The moving rod of an electric cylinder slides through a lined bush of 22 mm bore and a rubber wiper. Take the piston's upper face as datum.

The piston has an M20 x 1 thread, 30 mm deep below the datum. The rod may fill its upper 14 mm: a grease hole opens into it from 16.5 mm down, and the ball nut fills the last 10 mm. The rod's upper end lies 130 mm above the datum. There a fork with an M16 x 1 stud enters 16.5 mm and is jammed against the end by a nut at 30 N m; a spanner must be able to hold the rod meanwhile.

The cylinder's screw enters from below. Its tip carries a plastic guide, 14.6 mm across, which must run inside the rod. Parked, the tip reaches 104.3 mm above the datum, and 5.2 mm more if the stop is crushed.

Thrust is 2,400 N either way. The surface is exposed to room air and must not rust. We build 360 a year.

The screw has to disappear into the rod, so it is a tube. I choose 304 stainless because the sliding surface cannot be painted, and grind and polish it to 21.96 mm for the bush and wiper.

The bore is 15 mm, which gives the screw's guide 0.2 mm all round. It stays plain to 110 mm above the datum, half a millimetre beyond the tip's furthest reach. The last 20 mm is threaded M16 x 1 for the stud.

The lower end carries M20 x 1 over a 14 mm tail, with a run-out groove at the shoulder. That groove is the weakest ring: π/4 × (18.6² − 15²) = 95 mm², so 2,400 N gives 25 MPa.

Two flats at the top, 20 mm across and 4 mm long, take the spanner while the nut is jammed. It must be a thin one, under 4 mm, since the nut lies right above them. They leave 2 mm of wall over the thread.

The part in build123d (millimetres):

```python
"""Rod, upright: z = 0 is its lower end, 14 mm below the piston's upper face."""

from build123d import *

LEAD_IN = 0.5
SLIP = 0.04  # clearance of pilots and running fits, taken off the shaft
RELIEF = 1.5  # width of the M20 thread's run-out groove
RELIEF_DEPTH = 0.7
PISTON_THREAD = 20
ROD_D = 22
ROD_BORE = 15
ROD_L = 144
ROD_TAIL = 14
ROD_THREAD = 16
ROD_THREAD_L = 20
ROD_FLATS = 20
ROD_FLATS_L = 4


def half_section(points):
    """Half of a turned section, from points (radius, z); a third number rounds that corner."""
    with BuildSketch(Plane.XZ) as sketch:
        Polygon(*[point[:2] for point in points], align=None)
        for r, z, radius in (point for point in points if len(point) == 3):
            fillet(sketch.vertices().sort_by_distance((r, z, 0))[0], radius)
    return sketch.sketch


r, tail, thread, bore = (ROD_D - SLIP) / 2, PISTON_THREAD / 2, ROD_THREAD / 2, ROD_BORE / 2
root, run_out = tail - RELIEF_DEPTH, ROD_TAIL - RELIEF
outside = [(root, 0), (tail, RELIEF_DEPTH), (tail, run_out), (root, run_out), (root, ROD_TAIL), (r, ROD_TAIL), (r, ROD_L - LEAD_IN), (r - LEAD_IN, ROD_L)]
inside = [(thread + 0.2, ROD_L), (thread, ROD_L - 0.2), (thread, ROD_L - ROD_THREAD_L), (bore, ROD_L - ROD_THREAD_L), (bore, LEAD_IN), (bore + LEAD_IN, 0)]
with BuildPart() as rod:
    revolve(half_section(outside + inside), Axis.Z)
    with Locations((0, 0, ROD_L)), PolarLocations(ROD_FLATS / 2, 2):
        Box(ROD_D, ROD_D, ROD_FLATS_L, align=(Align.MIN, Align.CENTER, Align.MAX), mode=Mode.SUBTRACT)

result = rod.part
```
